Design the piece that fences one rotor of a small drone and is also its leg. Take the motor's axis and the ground as datum, with x outward. The motor pod is 25 mm across with its top at 80.6 mm, an arm leaving toward -x, a pilot 7.6 mm across and 2.8 mm high, and two 2.2 mm screws at y = ±8.4 mm. Blades sweep a 69.1 mm radius between 48 and 55 mm height. Links are screwed from below with 1.7 mm screws at x = 0, y = ±77.7 mm, against seats at 52.8 mm. A cover 24.2 mm across, centred by ribs 22 mm across, lies at 85 mm and is lifted by a fingernail. The drone's belly hangs 1.5 mm off the ground. Each guard bears 1.45 N at rest and a 10 N side push, in rain, and may reach 97 mm from the axis. Yearly need: 40,000.

One moulding does both jobs. PP with 30% glass is stiff and takes up almost no water, so the stance stays the same in rain.

A half ring of 3.4 mm rod at 77.5 mm radius passes the blade tips with 6.7 mm to spare. Three spokes hold it from the hub, at the front and both sides, because the arm fills the fourth. Four struts slope from the ring to a curved skid of 38 mm radius, 3.7 mm from the blades at the closest. Two feet under the skid touch the ground. I estimate 0.4 to 0.6 mm of sag at rest, within the 1.5 mm.

The skid spans 160 degrees and so stops short of the side spokes. Only the middle spoke covers it, and one slide forms the skid there.

The hub is a cup with a 1.4 mm floor that sinks the screw heads. A slot beside the pilot drains it toward the body, and a notch 6 mm wide in its rim admits the fingernail.

The model, in CadQuery:

```python
"""Guard."""

import math
import cadquery as cq

DRAFT = 1
POD_R = 12.5
POD_TOP_Z = 80.6
POD_SCREW_Y = 8.4
PILOT_D = 7.6
CLEAR_D = 2.5
RING_R, RING_Z, RING_ROD = 77.5, 54.7, 3.4
HUB_TOP_Z, HUB_FLOOR = 85, 1.4
SPOKE_ANGLES, SPOKE_W, SPOKE_EDGE = (-90, 0, 90), 4.2, 1.3
SPOKE_UNDER = [(11.6, POD_TOP_Z), (23, POD_TOP_Z), (74.6, 64.0), (75.4, 54.2)]
SPOKE_OVER = [(11.6, 84.7), (24, 84.7), (77.6, 66.2), (78.7, 54.2)]
STRUT_ANGLES, STRUT_W, STRUT_EDGE = (-75, -27, 27, 75), 4.2, 1.0
STRUT_OVER = [(76.4, 55.6), (64.4, 35), (47.2, 8.2), (38, 7.5)]
STRUT_UNDER = [(78.5, 54.2), (66.5, 33.6), (48.5, 5.7), (38, 5.0)]
SKID_R, SKID_W, SKID_TOP_Z, SKID_LOW_Z, SKID_ARC = 38, 4.2, 8.0, 4.5, 160
FOOT_ANGLE, FOOT_L, FOOT_W = 62, 5.6, 3
ROD_DRAFT, BLEND_R = 0.7, 3
EYE_R, EYE_D, EYE_SEAT_Z, EYE_TOP_Z = 77.7, 4.9, 52.8, 59
NAIL_NOTCH_W, NAIL_NOTCH_H, DRAIN_W, DRAIN_H = 6, 0.8, 2, 0.6
LINK_SCREW_D = 1.7


def lean(height, angle=DRAFT):
    """How far a drafted wall leans over its height."""
    return abs(height) * math.tan(math.radians(angle))


POD_SCREWS = [(0, POD_SCREW_Y), (0, -POD_SCREW_Y)]


def outline(points, corners=()):
    """A sketch through the points; corners: (point, radius) of those that are rounded."""
    sketch = cq.Sketch().face(cq.Wire.makePolygon([cq.Vector(*p) for p in points], close=True))
    for point, radius in corners:
        sketch.reset().vertices(cq.selectors.NearestToPointSelector((*point, 0))).fillet(radius)
    return sketch.reset()


def turn(body, angle):
    """The body turned about the Z axis."""
    return body.rotate((0, 0, 0), (0, 0, 1), angle)


def cone(d, root_z, tip_z, draft=DRAFT):
    """A round boss or core pin, d across at its root."""
    return cq.Workplane(obj=cq.Solid.makeCone(
        d / 2, d / 2 - lean(tip_z - root_z, draft), abs(tip_z - root_z),
        cq.Vector(0, 0, root_z), cq.Vector(0, 0, tip_z - root_z)))


def pad(length, width, root_z, tip_z, corner=0, draft=DRAFT):
    """A drafted rib, pad or window, length (x) by width (y) at its root."""
    sketch = cq.Sketch().rect(length, width)
    if corner:
        sketch = sketch.vertices().fillet(corner)
    plane = cq.Plane((0, 0, root_z), (1, 0, 0), (0, 0, tip_z - root_z))
    return cq.Workplane(plane).placeSketch(sketch).extrude(abs(tip_z - root_z), taper=draft)


def screw_hole(mouth_z, way, depth, d):
    """The cored hole of a thread-forming screw, with its lead-in."""
    return (
        cq.Workplane("XZ")
        .polyline([(0, mouth_z), (d / 2 + 0.3, mouth_z), (d / 2, mouth_z + way * 0.3),
                   (d / 2 - lean(depth, 0.6), mouth_z + way * depth), (0, mouth_z + way * depth)])
        .close()
        .revolve(360, (0, 0), (0, 1))
    )


def rod(first, second, radii, width, widening, edge):
    """A spoke or strut in the XZ plane between two lines of points; the edges along the second line are rounded."""
    corners = [(p, r) for p, r in zip(first[1:3], radii[:2])] + [(p, r) for p, r in zip(second[1:3], radii[2:])]
    heights = [z for _, z in first + second]
    top_z, low_z = max(heights) + 1, min(heights) - 1
    low = width / 2 + widening * lean(top_z - low_z, ROD_DRAFT)
    section = (
        cq.Workplane("YZ")
        .polyline([(-width / 2, top_z), (width / 2, top_z), (low, low_z), (-low, low_z)])
        .close()
        .extrude(2 * RING_R, both=True)
    )
    body = (
        cq.Workplane("XZ")
        .placeSketch(outline(first + second[::-1], corners))
        .extrude(width, both=True)
        .intersect(section)
    )
    ends = [cq.Vector((a[0] + b[0]) / 2, 0, (a[1] + b[1]) / 2)
            for a, b in ((first[0], second[0]), (first[-1], second[-1]))]
    lines = [cq.Wire.makePolygon([cq.Vector(x, 0, z) for x, z in line]) for line in (first, second)]

    def along_second(e):
        middle = e.positionAt(0.5)
        flat = cq.Vertex.makeVertex(middle.x, 0, middle.z)
        return (flat.distance(lines[1]) < flat.distance(lines[0])
                and min((flat.Center() - p).Length for p in ends) > 0.1)

    return body.faces("<Y or >Y").edges().filter(along_second).fillet(edge)


def blends(radius, rod_w, z, height):
    """The webs that round the corners between a rod along +x and the outside of a round body, seen from above."""
    centre_y = rod_w / 2 + BLEND_R - 0.2
    centre_x = math.sqrt((radius + BLEND_R - 0.2) ** 2 - centre_y ** 2)
    inward = (radius - 0.6) / math.hypot(centre_x, centre_y)
    web = (
        cq.Workplane("XY", origin=(0, 0, z))
        .polyline([(centre_x, -centre_y), (centre_x, centre_y),
                   (inward * centre_x, inward * centre_y), (inward * centre_x, -inward * centre_y)])
        .close()
        .extrude(height)
    )
    for y in (centre_y, -centre_y):
        web = web.cut(cone(2 * BLEND_R, z, z + height, -DRAFT).translate((centre_x, y, 0)))
    return web


def ring_blend():
    """The web that rounds the corners between the middle spoke and the ring."""
    centre_y, top_z = SPOKE_W / 2 + BLEND_R - 0.1, RING_Z + RING_ROD / 2 + BLEND_R - 0.4
    top_y = centre_y - lean(top_z - RING_Z, 2)
    web = (
        cq.Workplane("XZ")
        .polyline([(RING_R - 1.3, RING_Z), (RING_R + 1.5, RING_Z), (RING_R - 0.3, top_z), (RING_R - 1.1, top_z)])
        .close()
        .revolve(20, (0, 0), (0, 1))
    )
    section = (
        cq.Workplane("YZ")
        .polyline([(-centre_y, RING_Z), (centre_y, RING_Z), (top_y, top_z), (-top_y, top_z)])
        .close()
        .extrude(2 * RING_R)
    )
    rounds = (
        cq.Workplane("YZ")
        .pushPoints([(centre_y, top_z), (-centre_y, top_z)])
        .circle(BLEND_R)
        .extrude(2 * RING_R)
    )
    return turn(web, -10).intersect(section).cut(rounds)


skid_in, skid_out = SKID_R - SKID_W / 2, SKID_R + SKID_W / 2
skid = [(skid_in, SKID_TOP_Z - 0.4), (skid_out, SKID_TOP_Z), (skid_out - 0.15, SKID_LOW_Z), (skid_in + 0.15, SKID_LOW_Z)]
spoke = rod(SPOKE_UNDER, SPOKE_OVER, (40, 2, 44, 5), SPOKE_W, 1, SPOKE_EDGE)
strut = rod(STRUT_OVER, STRUT_UNDER, (200, 3, 200, 5.5), STRUT_W, -1, STRUT_EDGE)

# Ring, skid and feet
part = turn(cq.Workplane("XZ").center(RING_R, RING_Z).circle(RING_ROD / 2)
            .revolve(180, (-RING_R, 0), (-RING_R, 1)), -90)
part = part.union(turn(
    cq.Workplane("XZ")
    .placeSketch(outline(skid, [(skid[0], 0.8), (skid[2], 1.2), (skid[3], 1.2)]))
    .revolve(SKID_ARC, (0, 0), (0, 1)), -SKID_ARC / 2))
foot = pad(FOOT_W, FOOT_L, SKID_LOW_Z + 1, 0, corner=1.2, draft=3).translate((SKID_R, 0, 0))
for a in (-FOOT_ANGLE, FOOT_ANGLE):
    part = part.union(turn(foot, a))

# Hub, spokes and struts
part = part.union(cone(2 * POD_R - 0.1, POD_TOP_Z, HUB_TOP_Z))
spoke_blends = blends(POD_R, SPOKE_W, POD_TOP_Z, 3)
for a in SPOKE_ANGLES:
    part = part.union(turn(spoke, a)).union(turn(spoke_blends, a))
part = part.union(ring_blend())
strut_blends = blends(skid_out, STRUT_W, SKID_TOP_Z - 0.1, -1.7)
for a in STRUT_ANGLES:
    part = part.union(turn(strut, a)).union(turn(strut_blends, a))
part = part.cut(cone(2 * (POD_R - HUB_FLOOR), HUB_TOP_Z, POD_TOP_Z + HUB_FLOOR))

# Pilot and screw holes
part = part.cut(cone(PILOT_D + 0.3, POD_TOP_Z + HUB_FLOOR, POD_TOP_Z))
for x, y in POD_SCREWS:
    part = part.cut(cone(CLEAR_D, POD_TOP_Z + HUB_FLOOR, POD_TOP_Z).translate((x, y, 0)))

# Toward the body: a drain through the hub's floor and under it, and a notch for the nail that lifts the cap
part = (
    part
    .cut(pad(2 * DRAIN_W + 1, DRAIN_W + 0.6, POD_TOP_Z + HUB_FLOOR, POD_TOP_Z, corner=0.8)
         .translate((-PILOT_D / 2, 0, 0)))
    .cut(pad(2 * POD_R - PILOT_D, DRAIN_W, POD_TOP_Z, POD_TOP_Z + DRAIN_H, draft=5)
         .translate((-POD_R, 0, 0)))
    .cut(pad(4 * HUB_FLOOR, NAIL_NOTCH_W, HUB_TOP_Z, HUB_TOP_Z - NAIL_NOTCH_H, draft=10)
         .translate((-POD_R, 0, 0)))
)

# Bosses for the links at the ring's ends
for y in (EYE_R, -EYE_R):
    part = (
        part
        .union(cone(EYE_D, RING_Z, EYE_TOP_Z, 8).translate((0, y, 0)))
        .union(cone(EYE_D, RING_Z, EYE_SEAT_Z).translate((0, y, 0)))
        .cut(screw_hole(EYE_SEAT_Z, 1, 5.3, 0.8 * LINK_SCREW_D).translate((0, y, 0)))
    )

result = part
```
